At each side of a cart cradle, two parallel rods of 16 mm end in the same plane, 257 mm apart, with an M8 thread in each. This piece ties their ends together and keeps a 28 mm roller flange on each rod. From the midpoint between the rods: a plastic guide strip, 226 mm long and 32 high, is held against the inner face by M4 screws at ±75 mm, put in from outside. The cart's leg may lean on the strip with up to 265 N outward. Workers brush past the outer face in sun and spray, so nothing may stand out from it. With two to a cradle, 120 are made a year.

Nothing may protrude, so the thickness comes from the M8 countersunk heads. Their cones are 18 mm across and 4.5 mm deep, and 8 mm plate leaves 3.5 mm beneath them. In bending, 265 N at midspan gives 265 × 257 / 4 = 17 N m. On 32 × 8² / 6 = 341 mm³ that is 50 MPa, a quarter of the yield of 5052-H32.

The bar is 32 mm high. That covers the 28 mm flanges all round and matches the guide strip. Round ends about the rod screws leave no corner to catch a sleeve.

It is laser-cut flat. All four holes are then drilled and countersunk in a jig, so that the heads sit flush and the rods stay parallel. Tumbling breaks the edges before the white powder coat.

The part in build123d (millimetres):

```python
"""End bar."""

from math import hypot
from build123d import *

CLEAR = {3: 3.4, 4: 4.5, 5: 5.5, 6: 6.6, 8: 9}  # ISO 273 clearance holes
DECK_CSK = 9
RODS = ((-118, 277), (136, 238))
BAR_H, BAR_T, CSK = 32, 8, 18
BAR_SPAN = hypot(RODS[1][0] - RODS[0][0], RODS[1][1] - RODS[0][1])
GUIDE_SCREWS = 150


def grid(centre, dx, dy):
    return [(centre[0] + x, centre[1] + y) for x in sorted({-dx / 2, dx / 2}) for y in sorted({-dy / 2, dy / 2})]


SIDES = (1, -1)
GUIDE_HOLES = grid((0, 0), GUIDE_SCREWS, 0)

with BuildPart() as part:
    with BuildSketch():
        SlotCenterToCenter(BAR_SPAN, BAR_H)
    extrude(amount=BAR_T)
    with Locations(*((side * BAR_SPAN / 2, 0, BAR_T) for side in SIDES)):
        CounterSinkHole(CLEAR[8] / 2, CSK / 2, counter_sink_angle=90)  # flush M8 screws
    with Locations(*((*p, BAR_T) for p in GUIDE_HOLES)):
        CounterSinkHole(CLEAR[4] / 2, DECK_CSK / 2, counter_sink_angle=90)  # flush M4 screws

result = part.part
```
